A robot's forearm is a 6061 tube, and this part joins its lower end to the elbow. Heights are from the coupling's face, in mm. The elbow has a 72 bore and a 4 mm dowel that stands 3.7 out of its face at radius 41. A clamp draws the two together by a rim 95 across: 1 straight, then 45° down to a 90 neck, which stays clear up to 6. There the outside must match the elbow's 117, so that a rubber cover has two equal shoulders. The tube is 85 outside with a 2.5 wall and begins at 36. A 4.1 pin hole pierces it at 51, in line with the dowel. Five thin leads pass inside. When the elbow's brake catches, the joint sees 220 N m of bending. 50 a year.

Everything but two holes is round, so I turn it from thick 6061 tube, coupling end first. It is the tube's own alloy, so heat doesn't strain the joint between them.

At the elbow, a spigot 71.92 mm across and 3 mm long centres the part. The 95 mm rim takes the clamp, and a hole reamed 4 mm deep takes the dowel.

At the other end a spigot, 79.4 mm across and 30 mm long, is bonded into the tube with a 0.3 mm layer of epoxy. Under 220 N m the bond sees 220,000 / (π x 39.7² x 30) = 1.5 MPa of shear, low for a structural adhesive. A reamed hole at 51 mm takes a pin that holds the angle while it cures.

Between them the outside flares from 117 mm down to 85 mm, with a rounded foot, so there is no sharp step. The inside is opened from 62 to 73.4 mm, which saves weight and leaves the leads ample room.

The part in CadQuery (millimetres):

```python
"""Forearm root."""

import cadquery as cq

SPIGOT_PLAY = 0.04
V_DEPTH = 2.5
V_LAND = 1
SPIGOT = 3
DOWEL = (4, 8)
FOREARM_TUBE, FOREARM_WALL = 85, 2.5
TUBE_SPIGOT, SPIGOT_WALL, BOND_LINE = 30, 3, 0.3
FOREARM_ROOT = 36

# Medium joint
housing = 58.5
band = 12
neck = 45  # coupling
pilot = 36
dowel_r = pilot + 5

# A male coupling that flares down to a link's tube, and a spigot that is bonded into it.
r, edge, length = FOREARM_TUBE / 2, band / 2, FOREARM_ROOT
rim = pilot - SPIGOT_PLAY
spigot = r - FOREARM_WALL - BOND_LINE
hollow = spigot - SPIGOT_WALL
bore = pilot - 5
cone = edge + 6 + (housing - r) * 0.95
end = length + TUBE_SPIGOT

profile = [
    (bore, -SPIGOT),
    # From the spigot's end out to the neck.
    (rim - 0.5, -SPIGOT),
    (rim, -SPIGOT + 0.5),
    (rim, 0),
    (neck + V_DEPTH, 0),
    (neck + V_DEPTH, V_LAND),
    (neck, V_LAND + V_DEPTH),
    (neck, edge),
    (housing, edge),
    (housing, edge + 3),
    (r, cone),
    (r, length),
    (spigot, length),
    (spigot, end - 1),
    (spigot - 1, end),
    (hollow, end),
    (hollow, edge + 8),
    (bore, edge),
]

body = cq.Workplane("XZ").polyline(profile).close().revolve(360, (0, 0), (0, 1))
body = body.edges().filter(lambda e: e.geomType() == "CIRCLE" and abs(e.Center().z - (edge + 3)) < 0.01).fillet(2)
body = body.edges().filter(lambda e: e.geomType() == "CIRCLE" and abs(e.Center().z - cone) < 0.01).fillet(8)

dowel_hole = cq.Workplane("XY").center(dowel_r, 0).circle(DOWEL[0] / 2).extrude(DOWEL[1] / 2)

# A pin, flush with the tube's outside, clocks each end to the tube while the adhesive cures.
pin_hole = cq.Workplane("YZ", origin=(0, 0, length + TUBE_SPIGOT / 2)).circle(DOWEL[0] / 2).extrude(r)

result = body.cut(dowel_hole).cut(pin_hole)
```
